- Job: hold a compass and satellite receiver clear of a drone's power wiring, whose currents disturb it. Its underside should be at least 60 mm above the seat.
- Datum: a point on the midline of a level seat on the body's nose, with "ahead" toward the nose. The seat is level as far as 23 mm ahead, where its front edge rounds off.
- Two 2.9 mm tapping screws come up through the 2 mm thick seat, 10 mm ahead and 15 mm either side.
- The sensor's lead comes up through a 10 mm hole midway between those screws.
- Behind the seat the body's roof rises at 26°, from a line 6.4 mm behind the datum.
- The sensor has a flat base 43 mm square, which is glued down. It weighs 28 g.
- Outdoors in sun, salt and showers, with rotor vibration.
- 40 a year, and no tooling for so small a piece.

Metal near the compass is best avoided, and a mould for 40 pieces a year isn't worth its price. Nylon powder printing gives a hollow non-magnetic mast without tools.

It is a tapered box, 54 mm wide and 50 mm long at the foot, 40 mm square at the head and 67 mm high. The wide foot resists shaking, and the head supports nearly all of the sensor's base. The walls and the closed top are 2 mm thick. The foot is open, so powder falls out and the lead goes in. A 10 mm hole in the top lies straight above the one in the seat.

Two bosses inside the foot take the screws, with 2.3 mm pilot holes 12 mm deep. The heel is cut away at 26°, starting 5.4 mm behind the datum, so it follows the rising roof with a small gap. The nose wall, the sides and the bosses sit flat on the seat, for the foot reaches 23 mm ahead, just as far as the seat is level. A foot 54 mm square, centred on the datum, would reach 27 mm ahead and leave a gap of up to 3 mm under the nose wall, open to rain. The heel's gap, half a millimetre and more, lets in water that runs down the roof, so a bead of silicone sealant must close it once the mast is screwed down. The nose face has a shallow niche, 3 mm deep.

The part in CadQuery (millimetres):

```python
"""Mast. Its origin is the datum, and ahead is -x. It stands on the seat; its heel is cut back to clear the roof."""

import math
import cadquery as cq

PILOT = {2.2: 1.7, 2.9: 2.3, 3.5: 2.8}
COVER_H = 98
COVER_TOP_R = 172
COVER_SLOPE = 26
HOOD_H = 86
MAST_R, MAST_FOOT, MAST_HEAD, MAST_H, MAST_WALL, MAST_SCREW_X, MAST_SCREW_Y = 203, 54, 40, 67, 2, 10, 15
MAST_NOSE = 23  # the foot's reach ahead; the level seat ends there
MAST_NICHE = (30, 20, 48, 3)  # in its nose face: width at foot and head, height, depth
COAX_HOLE = 10
SIDES = (1, -1)


def tan(degrees):
    return math.tan(math.radians(degrees))


def section(z, size, ahead, inset):
    return (
        cq.Sketch()
        .push([((size / 2 - ahead) / 2, 0)])
        .rect(size / 2 + ahead - 2 * inset, size - 2 * inset)
        .reset()
        .vertices()
        .fillet(5 - inset)
        .moved(cq.Location(cq.Vector(0, 0, z)))
    )


def body(inset):
    return (
        cq.Workplane("XY")
        .placeSketch(
            section(0, MAST_FOOT, MAST_NOSE, inset),
            section(MAST_H - inset, MAST_HEAD, MAST_HEAD / 2, inset),
        )
        .loft()
    )


heel = MAST_R - COVER_TOP_R - (COVER_H - HOOD_H) / tan(COVER_SLOPE) - 1
(foot, head, high, deep), lean = MAST_NICHE, (MAST_NOSE - MAST_HEAD / 2) / MAST_H
nose = cq.Plane(
    origin=(-(MAST_NOSE + MAST_HEAD / 2) / 2, 0, MAST_H / 2), xDir=(0, -1, 0), normal=(-1, 0, lean)
)


def niche(grow):
    # in by the corner radius and out again rounds the corners
    return (
        cq.Workplane(nose)
        .polyline([(-foot / 2, -high / 2), (foot / 2, -high / 2), (head / 2, high / 2), (-head / 2, high / 2)])
        .close()
        .offset2D(-2)
        .offset2D(2 + grow)
        .extrude(-deep - grow)
    )


mast = body(0).cut(body(MAST_WALL))
mast = mast.union(niche(MAST_WALL)).cut(niche(0))
mast = mast.union(
    cq.Workplane("XY")
    .pushPoints([(-MAST_SCREW_X, s * (MAST_SCREW_Y + 3.5)) for s in SIDES])
    .box(8, 14, 12, centered=(True, True, False))
)
mast = mast.cut(
    cq.Workplane("XY")
    .pushPoints([(-MAST_SCREW_X, s * MAST_SCREW_Y) for s in SIDES])
    .circle(PILOT[2.9] / 2)
    .extrude(12)
)
mast = mast.cut(
    cq.Workplane("XY", origin=(-MAST_SCREW_X, 0, MAST_H)).circle(COAX_HOLE / 2).extrude(-2 * MAST_WALL)
)
mast = mast.cut(
    cq.Workplane("XZ")
    .polyline([(heel, 0), (MAST_FOOT, 0), (MAST_FOOT, (MAST_FOOT - heel) * tan(COVER_SLOPE))])
    .close()
    .extrude(MAST_FOOT, both=True)
)

result = mast
```
